- Bottom of a garment steamer's removable 1.5 L tank, with the neck through which it is filled and emptied. 200,000 a year.
- Datum: neck axis, z 0 at the plane on which the tank stands, in mm.
- Tank wall: PP, 2 thick, joined all round and watertight. Its outline is 215 wide, from y -44.2 (straight) to y 44.6, rear corners R 61.6.
- Stands on a rim under its sides and rear, with none under the straight front; full weight 17 N.
- Screw cap: for a 40 neck with a rounded thread 0.9 high, 4 pitch. Its flat gasket is 33.6 to 41.2 across.
- The cap's air ports set the boiler's water level. They must open at z -40.2 and lie 3.2 beyond the neck's end.
- The neck passes a 49.8 hole.
- Cold water; turned over at every filling.

The ports' level fixes the neck: 40.2 less 3.2 makes it 37 mm long.

The tank is PP, so this is PP too, and the two are hot-plate welded. The plate is 2.2 mm thick and flat at its edge for the weld. A lip 2.5 mm high runs 0.2 mm inside the tank's wall and locates the two while they are joined. The model shows the floor as welded: the moulding needs about 0.5 mm more on top of its edge, outside the lip, for the weld to melt away, and the hot plate needs a groove that clears the lip.

The bore is 35.6 mm at its narrowest, wide enough to fill under a tap. The thread makes one and a half turns at the neck's end.

The first 20 mm of the neck are wider, at least 42.4 mm across, against 41.8 over the thread. The part of the tool that forms this root can therefore draw off past the thread, and two slides are needed only round the threaded end.

The model, in FreeCAD:

```python
"""Tank floor."""

from math import radians, sqrt, tan

import FreeCAD as App
import Part
from FreeCAD import Vector

THIN = 2.2
CORNER_X, CORNER_Y = 46, 86
PLINTH_H = 36
SHELL_R = 63
SHELL_TOP = 251.5
SHOULDER_Z = 165
SHOULDER_IN = 12.5
SHELF_Z = 132
BAY_Y = 58
TANK_Y = 103
TANK_WALL = 2
NECK_R, NECK_L, NECK_ROOT, THREAD_PITCH, THREAD_H = 20, 37, 20, 4, 0.9


def lean(depth, degrees=1):
    return abs(depth) * tan(radians(degrees))


def turned(*points):
    """An outline of (radius, z) revolved about z."""
    outline = [Vector(r, 0, z) for r, z in points]
    face = Part.Face(Part.makePolygon(outline + outline[:1]))
    return face.revolve(Vector(0, 0, 0), Vector(0, 0, 1), 360)


def shoulder(z):
    return min(max(z - SHOULDER_Z, 0) / (SHELL_TOP - SHOULDER_Z), 1)


def barrel_radius(z):
    return SHELL_R - lean(z - PLINTH_H, 0.8) - SHOULDER_IN * shoulder(z) ** 4.5


def tank_plan(less):
    r = barrel_radius(SHELF_Z + THIN) - less
    x, front = CORNER_X + r, BAY_Y + 0.8 + less - TANK_Y
    y = CORNER_Y - TANK_Y
    mid = r * sqrt(0.5)
    front_left, left = Vector(-x, front, 0), Vector(-x, y, 0)
    back_left, back_right = Vector(-CORNER_X, y + r, 0), Vector(CORNER_X, y + r, 0)
    right, front_right = Vector(x, y, 0), Vector(x, front, 0)
    edges = [
        Part.LineSegment(front_left, left),
        Part.Arc(left, Vector(-CORNER_X - mid, y + mid, 0), back_left),
        Part.LineSegment(back_left, back_right),
        Part.Arc(back_right, Vector(CORNER_X + mid, y + mid, 0), right),
        Part.LineSegment(right, front_right),
        Part.LineSegment(front_right, front_left),
    ]
    return Part.Face(Part.Wire([edge.toShape() for edge in edges]))


def thread(root, crest, z):
    """One and a half turns of a shallow bottle thread."""
    sunk, flank = root + (root - crest) / 2, crest + (root - crest) / 10
    helix = Part.makeHelix(THREAD_PITCH, 1.5 * THREAD_PITCH, root)
    helix.translate(Vector(0, 0, z))
    profile = Part.makePolygon([
        Vector(sunk, 0, z - 1.3),
        Vector(flank, 0, z - 0.45),
        Vector(crest, 0, z),
        Vector(flank, 0, z + 0.45),
        Vector(sunk, 0, z + 1.3),
        Vector(sunk, 0, z - 1.3),
    ])
    return Part.Wire(helix).makePipeShell([profile], True, True)


root, bore = NECK_R + THREAD_H + 0.3, NECK_R - THIN

floor = tank_plan(0).extrude(Vector(0, 0, THIN))
rib_height = Vector(0, 0, THIN + 2.5)
rib = tank_plan(TANK_WALL + 0.2).extrude(rib_height).cut(tank_plan(TANK_WALL + 1.8).extrude(rib_height))
neck = turned(
    (0, 0), (root + 0.4, 0), (root, -NECK_ROOT), (NECK_R, -NECK_ROOT - 1.5), (NECK_R, -NECK_L), (0, -NECK_L)
)
neck.rotate(Vector(0, 0, 0), Vector(0, 0, 1), 90)
passage = turned(
    (0, THIN), (root - 1.8, THIN), (root - THIN, 1 - NECK_ROOT), (bore, -NECK_ROOT - 0.5), (bore + 0.2, -NECK_L), (0, -NECK_L)
)

body = floor.fuse(rib)  # locates the weld
body = body.fuse(neck).removeSplitter()
result = body.fuse(thread(NECK_R, NECK_R + THREAD_H, 3.5 - NECK_L)).cut(passage)
Part.show(result)
```
